Design the piece that clamps a stack of rings and a cutter on a moulder's shaft, tightened by hand to 80 N m with a 41 mm spanner and giving up to 21 kN. Measured from the shoulder under the stack, the shaft is 32 mm across up to 134 mm, has full M30 x 2 right-hand thread from 137 to 162.5 mm, cut through lengthwise by two opposite slots 5 mm wide and 3 mm deep, and ends at 164 mm, while the washer to press on, keyed in those slots, 45 mm across with a 32.25 mm bore, has its top anywhere from 127.8 to 133.8 mm. It must not stand past the shaft's end, it works in wood dust and damp, and the yearly need is 1,000.

At its lowest place the nut bears 6.2 mm below the end of the 32 mm seat, so a plain nut would jam there. A recess 32.5 mm across and 8 mm deep passes over the seat, and a cone leads from its floor into the thread, which starts 9.25 mm up. That is 137.05 mm from the shoulder, just on full thread.

A height of 23 mm leaves 13.25 mm of thread below the 0.5 mm mouth chamfer. The shaft's two slots take 10 mm out of the thread's 94 mm circumference. Counting half of the remaining cylinder as metal, 21,000 / ((π x 30 - 10) x 13.25 / 2) = 38 MPa in shear, easy for C45. At its highest place the nut ends at 156.8 mm, inside the shaft's end.

Hexagon bar of 41 mm gives the flats directly. Bearing face, recess and thread are cut in one chucking, so the face presses squarely. It bears from 33.5 to 40 mm, at 56 MPa. The corners are chamfered at 30 degrees on both ends, and the surface is blackened.

CAD program (OpenSCAD, mm):

```openscad
// Nut. Its z = 0 is the face that bears on the washer, not the shaft's shoulder; z rises towards the shaft's end.

$fn = 96;

seat_d = 32;  // h6, for cutters with the standard 32 mm bore
thread_d = 30;
nut_af = 41;
nut_h = 23;
nut_face_d = 40;
nut_chamfer_angle = 30;
nut_mouth_chamfer = 0.5;
recess_d = seat_d + 0.5;  // passes over the end of the seat
recess_depth = 8;
nut_thread_z = recess_depth + (recess_d - thread_d) / 2;

apex = nut_face_d / 2 + nut_h / 2 / tan(nut_chamfer_angle);
eps = 0.01;

module blank() {
    intersection() {
        cylinder(h = nut_h, r = nut_af / 2 / cos(30), $fn = 6);
        // turned chamfers take off the corners
        rotate_extrude()
            polygon([
                [0, 0],
                [nut_face_d / 2, 0],
                [apex, nut_h / 2],
                [nut_face_d / 2, nut_h],
                [0, nut_h]
            ]);
    }
}

// the recess, whose floor leads into the thread, with both mouths chamfered
module bore() {
    rotate_extrude()
        polygon([
            [0, -eps],
            [recess_d / 2 + nut_mouth_chamfer + eps, -eps],
            [recess_d / 2, nut_mouth_chamfer],
            [recess_d / 2, recess_depth],
            [thread_d / 2, nut_thread_z],
            [thread_d / 2, nut_h - nut_mouth_chamfer],
            [thread_d / 2 + nut_mouth_chamfer + eps, nut_h + eps],
            [0, nut_h + eps]
        ]);
}

difference() {
    blank();
    bore();
}
```
